At the end of a robot arm, the tool head and its adapter leave a ring-shaped slot between them. This part fills it, so that chips and fingers stay out.
- Inside it: the adapter's pilot, Ø77.9 mm, anodised aluminium.
- Axially: 5.0 mm between the adapter's shoulder and the tool head's face. Those two bear on each other elsewhere and must not be held apart.
- Outside: level with the tool head, Ø88 mm.
- No working load; knocks from workpieces. Oil mist and splashes.
- It is slipped on by hand before the tool head, and must not scratch the anodised faces.
- Needed: 1,000 a year.

Acetal doesn't scratch anodised aluminium, stands oil and takes knocks. At 1,000 plain rings a year I turn them from tube or bar, which needs no mould.

The bore is Ø78.15, 0.25 mm over the pilot, so the ring slips on by hand and has room when the plastic moves with heat and moisture. It is 4.85 mm high in a 5.0 mm slot. The 0.15 mm left over makes sure that the tool head closes on the adapter and never on the ring.

The outside is Ø88, level with the head, which gives a wall of 4.9 mm. Its outer edges are chamfered 0.4 mm, so a small difference between the pieces shows as an even line and no sharp edge meets a hand. Nothing holds the ring but its neighbours.

The model, in build123d:

```python
"""Trim ring, drawn in its place on the arm: the adapter's shoulder is at z = 29, and the tool head's face at z = 34."""

import math
from functools import cache
from build123d import *

LEAD_IN = 0.4
EDGE_BREAK = 0.3  # on cut edges that a hand meets
ADAPTER_CONE = ((38.8, 13, EDGE_BREAK), (38.8, 14), (41.3, 20.5), (41.8, 20.5, EDGE_BREAK), (43.7, 29, EDGE_BREAK))
HEAD_R = 44
TRIM_TOP = 34
HEAD_PILOT_R = 39
TRIM_PLAY = 0.15


def chamfered(profile):
    """A half section (r, z) or (r, z, chamfer) as a plain polygon."""
    points = []
    for before, corner, after in zip(profile[-1:] + profile[:-1], profile, profile[1:] + profile[:1]):
        for other in (before, after) if len(corner) > 2 else (None,):
            share = corner[2] / math.dist(corner[:2], other[:2]) if other else 0
            points.append(tuple(c + (o - c) * share for c, o in zip(corner[:2], other or corner)))
    return points


def turned(profile):
    """A half section revolved about z."""
    with BuildPart() as body:
        with BuildSketch(Plane.XZ):
            Polygon(*chamfered(profile), align=None)
        revolve(axis=Axis.Z)
    return body.part


def trim_profile():
    bore, low, high = HEAD_PILOT_R + TRIM_PLAY / 2, ADAPTER_CONE[-1][1], TRIM_TOP - TRIM_PLAY
    return [(bore, high, 0.3), (HEAD_R, high, LEAD_IN), (HEAD_R, low, LEAD_IN), (bore, low, LEAD_IN)]


@cache
def make_trim_ring():
    return turned(trim_profile())


result = make_trim_ring()
```
